The shelf carries a sweeping robot's air system and computer, about 8 kg with a full bag, with knocks of three times that. Sizes are from a datum on the centre line, x rearward. Four posts have inner faces at y ±188 and M5 screws at x −183 and 160, 14.5 mm below the shelf's top. Above stand the bag box (outlet 116 × 76 at x −152, 3.5 mm screws from below at x −207 and −97, y ±57), the fan (60 mm seat at x 75), its muffler (M4 at x 35 and 225, y ±77; rear end at x 263), a computer (M4 at x 75, y −177 and −93) and two converters (M4 at x 40 and 130, y 97 and 173). An air duct hangs below (M4 at x −15 and 120, y ±57), with a 22 mm relief valve at x −14. A 46 mm hose rises at x −135, y 196. Cables must pass. 3,000 a year.

Everything here is a flat seat with holes, so the shelf is 1.5 mm DC01 steel, laser-cut, bent and powder-coated, with no press tool. Clinch nuts give the thin sheet full M4 and M5 threads, and the air system can be built on it as one module before it goes between the posts.

Both long edges turn down by 25.5 mm. They meet the posts' inner faces and stiffen the sheet. If half of a threefold load, 118 N, sits midway between posts 343 mm apart, the left flange sees 118 × 343 / 4 / 163 = 62 MPa, well below yield.

The hose needs a 58 mm long notch in the right edge, and it cuts that flange through just behind the front post. There the flat sheet has to carry across; its sag is to be tested with a full bag. Three 20 mm holes take grommets for cables.

CAD program (CadQuery, mm):

```python
"""Shelf."""

import cadquery as cq

SIDES = (-1, 1)  # left, right
CLINCH = {4: (5.4, 7.9, 2), 5: (6.4, 8.7, 2)}  # clinch nuts: hole, body, height
BOSS_CLEAR = 3.8
SHELF_Z, SHEET_T = 278, 1.5
SHELF_TOP = SHELF_Z + SHEET_T
POST_X = (-183, 160)
POST_Y = 188
both = lambda *spots: [(x, s * y) for x, y in spots for s in SIDES]
BOX_X = -152
FILTER_PORT = (116, 76, 8)
VALVE_X, VALVE_D = -14, 22
HOSE_Y = 196
HOSE_D = 46
BOX_SCREWS, PLENUM_SCREWS = both((BOX_X - 55, 57), (BOX_X + 55, 57)), both((-15, 57), (120, 57))
FAN_X = 75
RING_NOSE = 60
MUFFLER_X = (8, 263)
MUFFLER_SCREWS = both((35, 77), (225, 77))
ROLLER_X = -135
UNITS = {  # case, screw pitch along y, places
    "Computer": ((130, 72, 46), 84, [(75, -135)]),
    "Converter 24 V": ((74, 64, 32), 76, [(40, 135)]),
    "Converter 12 V": ((74, 64, 32), 76, [(130, 135)])}
GROMMET_D = 20
SHELF_GROMMETS = [(-70, -160), (195, 115), (-14, 150)]


def pair(pitch, x=0, y=0):
    return [(x, y + s * pitch / 2) for s in SIDES]


def unit_screws(*names):
    return [p for name in names for x, y in UNITS[name][2] for p in pair(UNITS[name][1], x, y)]


SHELF_SCREW_Z = SHELF_Z - 13

t, edge = SHEET_T, POST_Y - 2 * SHEET_T
half = [(-296, 140), (-240, edge), (192, edge), (MUFFLER_X[1], 95)]
points = half + [(x, -y) for x, y in half[::-1]]
outline = cq.Sketch().polygon(points + points[:1]).vertices("<X or >X").fillet(10)
plate = cq.Workplane("XY", origin=(0, 0, SHELF_Z)).placeSketch(outline).extrude(t)

flange = (
    cq.Workplane("YZ", origin=(-240, 0, 0))
    .moveTo(edge - 5, SHELF_Z)
    .lineTo(edge, SHELF_Z)
    .tangentArcPoint((POST_Y - t, SHELF_Z - t), relative=False)
    .lineTo(POST_Y - t, SHELF_Z - 24)
    .lineTo(POST_Y, SHELF_Z - 24)
    .lineTo(POST_Y, SHELF_TOP - 2 * t)
    .tangentArcPoint((edge, SHELF_TOP), relative=False)
    .lineTo(edge - 5, SHELF_TOP)
    .close()
    .extrude(192 + 240)
)
shelf = plate.union(flange).union(flange.mirror("XZ"))

for x, y, length, width, r in (
    (ROLLER_X, HOSE_Y, HOSE_D + 12, HOSE_D + 16, 12),  # hose
    (BOX_X, 0, *FILTER_PORT),
):
    shelf = shelf.cut(
        cq.Workplane("XY", origin=(x, y, SHELF_TOP)).rect(length, width).extrude(-30).edges("|Z").fillet(r)
    )

for d, spots in (
    (VALVE_D, [(VALVE_X, 0)]),
    (RING_NOSE, [(FAN_X, 0)]),
    (BOSS_CLEAR, BOX_SCREWS),
    (GROMMET_D, SHELF_GROMMETS),
    (CLINCH[4][0], MUFFLER_SCREWS + unit_screws(*UNITS) + PLENUM_SCREWS),
):
    shelf = shelf.cut(cq.Workplane("XY", origin=(0, 0, SHELF_TOP)).pushPoints(spots).circle(d / 2).extrude(-30))

# post screws, through both flanges
shelf = shelf.cut(
    cq.Workplane("XZ")
    .pushPoints([(x, SHELF_SCREW_Z) for x in POST_X])
    .circle(CLINCH[5][0] / 2)
    .extrude(POST_Y + 1, both=True)
)

result = shelf
```
